- Needed: the piece that holds a mower's front camera, shades its lens and clamps the nose's cap in place. 20,000 a year.
- Datum: ground under the rear axle's middle; x rearward, z up, mm.
- Camera: ears face forward at x -364, with 3.4 holes at y ±17, z 249. The ears are 17 deep. The lens is 14 in diameter and ends at x -379. An 80° cone before it stays clear.
- Nose cover, behind: a flat 2.5 wall with its front at x -354.25 and 3.4 holes at y ±32, z 220. The camera passes through an opening between the holes, 52 wide at z 220 and 50 at its top, z 264.
- Cap, between them: its face leans 10.7° forward and passes x -384 at z 275. Its window has a rebate 2 deep, half-width 47.3 at z 203 and 35.3 at z 271, with a 2.8 ledge inside.
- Rain, low sun and twigs reach it.

Two jobs meet here, so one ASA moulding does both. A 2 mm plate fills the cap's rebate with 0.3 mm to spare. Two bosses reach back toward the cover at y ±32, and screws from behind pull the plate in, which traps the cap without screws of its own. The bosses end 0.3 mm short of the cover, at x -354.55, so that the plate meets the rebate's floor before they meet the cover. The cap's back edge rests on the cover too; with bosses that reached the cover at the same moment, one moulded 0.1 mm too long would leave the cap loose by as much.

Round the lens, a hood stands 9 mm proud. Its tunnel opens in steps of 1.6 mm, each 0.8 mm wider in radius, so that low sun strikes the steps rather than a smooth wall that would throw it into the lens. The mouth is about 21 mm wide and leaves the 80° cone free. A 10 mm wide web ties the tunnel to the hood's roof.

The camera's ears rest on two more bosses; a 25 mm screw through a 17 mm ear leaves 8 mm of thread. Hood, tunnel and bosses all point along x, so the mould opens forward without slides.

CAD program (FreeCAD, mm):

```python
"""Nose bezel."""

import math
import FreeCAD as App
import Part
from FreeCAD import Vector

SIDES = (-1, 1)
SEAM = 0.5
SMALL = (6.2, 2.2, 3.4)  # thread-forming 2.9
CAMERA_DEPTH = 17
CAMERA_EARS = 17
CAMERA_L = 32
LENS_D = 14
NOSE_SEAM_X = -354.5
NOSE_FACE = (Vector(-384, 0, 275), Vector(-0.982, 0, -0.186).normalize())
BEZEL_OUTLINE = [(47, 203, 4), (35, 271, 2)]  # (y, z, radius)
BEZEL_HOOD_FOOT, BEZEL_HOOD_FRONT = [(35, 231, 1), (28, 270, 1)], [(27, 235, 1), (21, 262, 1)]
BEZEL_HOOD_H = 9
FRONT_LENS = (-381, 0, 249)
FRONT_CAMERA_X = FRONT_LENS[0] + CAMERA_L + 2  # the back of its housing
BEZEL_SCREWS = (32, 220)
BEZEL_GAP = 0.3  # the screws' bosses end short of the nose cover, so that the plate clamps the cap
FORWARD = Vector(-1, 0, 0)


def across(half):
    """A whole outline from the corners (y, z, radius) of its +y half, listed from below."""
    return list(half) + [(-p[0], *p[1:]) for p in half[::-1] if p[0]]


def lean(height, angle):
    return height * math.tan(math.radians(angle))


def turned(profile, at):
    """The profile (radius, height) revolved about the line forward from at."""
    points = [Vector(at.x - h, at.y, at.z - r) for r, h in profile]
    return Part.Face(Part.makePolygon(points + points[:1])).revolve(at, FORWARD, 360)


def peg(at, length, d, draft=0.0):
    """A round of diameter d at at, that widens by the draft on its way forward."""
    return Part.makeCone(d / 2, d / 2 + lean(length, draft), length, at, FORWARD)


def pilot(at, depth, d):
    """A cored hole with a lead-in at its mouth."""
    return turned([(0, 0), (d / 2 + 0.4, 0), (d / 2, 0.5), (d / 2 - lean(depth, 0.5), depth), (0, depth)], at)


def before_face(out):
    """The room in front of a plane out before the nose's leaning front."""
    origin, normal = NOSE_FACE
    return Part.makeCylinder(200, 60, origin + normal * out, normal)


def on_face(corners, grow, out):
    """An outline (y, z, radius), seen from the front, laid on a plane out before the nose's front."""
    normal = NOSE_FACE[1]
    origin = NOSE_FACE[0] + normal * out
    corners = across(corners)
    spots = [Vector(origin.x - (z - origin.z) * normal.z / normal.x, y, z) for y, z, r in corners]
    turns = []
    for k, p in enumerate(spots):
        a = (p - spots[k - 1]).normalize()
        b = (spots[(k + 1) % len(spots)] - p).normalize()
        p = p + normal.cross(a + b) * (grow / (1 + a.dot(b)))
        r = max(corners[k][2] + grow, 0.4)
        half = math.acos(max(-1, min(1, a.dot(b)))) / 2
        middle = p + (b - a).normalize() * (r * (1 / math.cos(half) - 1))
        turns.append((p - a * (r * math.tan(half)), middle, p + b * (r * math.tan(half))))
    edges = []
    for previous, turn in zip(turns[-1:] + turns[:-1], turns):
        edges.append(Part.LineSegment(previous[2], turn[0]).toShape())
        edges.append(Part.Arc(*turn).toShape())
    return Part.Wire(edges)


def face_slab(corners, grow, out0, out1):
    return Part.makeLoft([on_face(corners, grow, out0), on_face(corners, grow, out1)], True, True)


def bezel_hood(wall=0.0):
    foot = on_face(BEZEL_HOOD_FOOT, -wall, -wall * 1.2 - 0.2)
    front = on_face(BEZEL_HOOD_FRONT, -wall / 2, BEZEL_HOOD_H - wall)
    return Part.makeLoft([foot, front], True, True)


def lens_tie(x, z):
    """A block that widens by 2 degrees on its way forward."""
    wires = []
    for at, grow in ((x - 2, 0), (x - 14, lean(12, 2))):
        y, z0, z1 = 5 + grow, z - grow, z + 20 + grow
        wires.append(Part.makePolygon([Vector(at, -y, z0), Vector(at, y, z0), Vector(at, y, z1), Vector(at, -y, z1), Vector(at, -y, z0)]))
    return Part.makeLoft(wires, True, True)


def make_nose_bezel():
    x, _, z = FRONT_LENS
    lens = Vector(x + 1, 0, z)
    ears = [Vector(FRONT_CAMERA_X - CAMERA_DEPTH, s * CAMERA_EARS, z) for s in SIDES]
    screws = [Vector(NOSE_SEAM_X + SEAM / 2 - BEZEL_GAP, s * BEZEL_SCREWS[0], BEZEL_SCREWS[1]) for s in SIDES]
    steps = [p for k in range(5) for p in ((LENS_D / 2 + 0.3 + 0.8 * k, 1.6 * k), (LENS_D / 2 + 0.4 + 0.8 * k, 1.6 * k + 1.6))]
    bezel = face_slab(BEZEL_OUTLINE, 0, 0, -2)
    bezel = bezel.fuse(bezel_hood()).removeSplitter()
    bezel = bezel.cut(bezel_hood(2))
    tube = turned([(0, -1.8), (LENS_D / 2 + 1.7, -1.8), (12, 5.5), (12.6, 12), (0, 12)], lens)
    bezel = bezel.fuse(tube.common(bezel_hood(1)))
    bezel = bezel.fuse(lens_tie(x, z).common(bezel_hood(1)))  # ties the lens tube to the hood's roof
    for at in ears:
        bezel = bezel.fuse(peg(at, 30, SMALL[0], 0.6).cut(before_face(BEZEL_HOOD_H - 1)))
    for at in screws:
        bezel = bezel.fuse(peg(at, 30, SMALL[0], 0.6).cut(before_face(-1)))
    bezel = bezel.removeSplitter()
    bezel = bezel.cut(turned([(0, -3), (LENS_D / 2 + 0.3, -3), *steps[1:], (10.8, 14), (0, 14)], lens))
    for at in ears + screws:
        bezel = bezel.cut(pilot(at, 15, SMALL[1]))
    return bezel.removeSplitter()


result = make_nose_bezel()
Part.show(result)
```
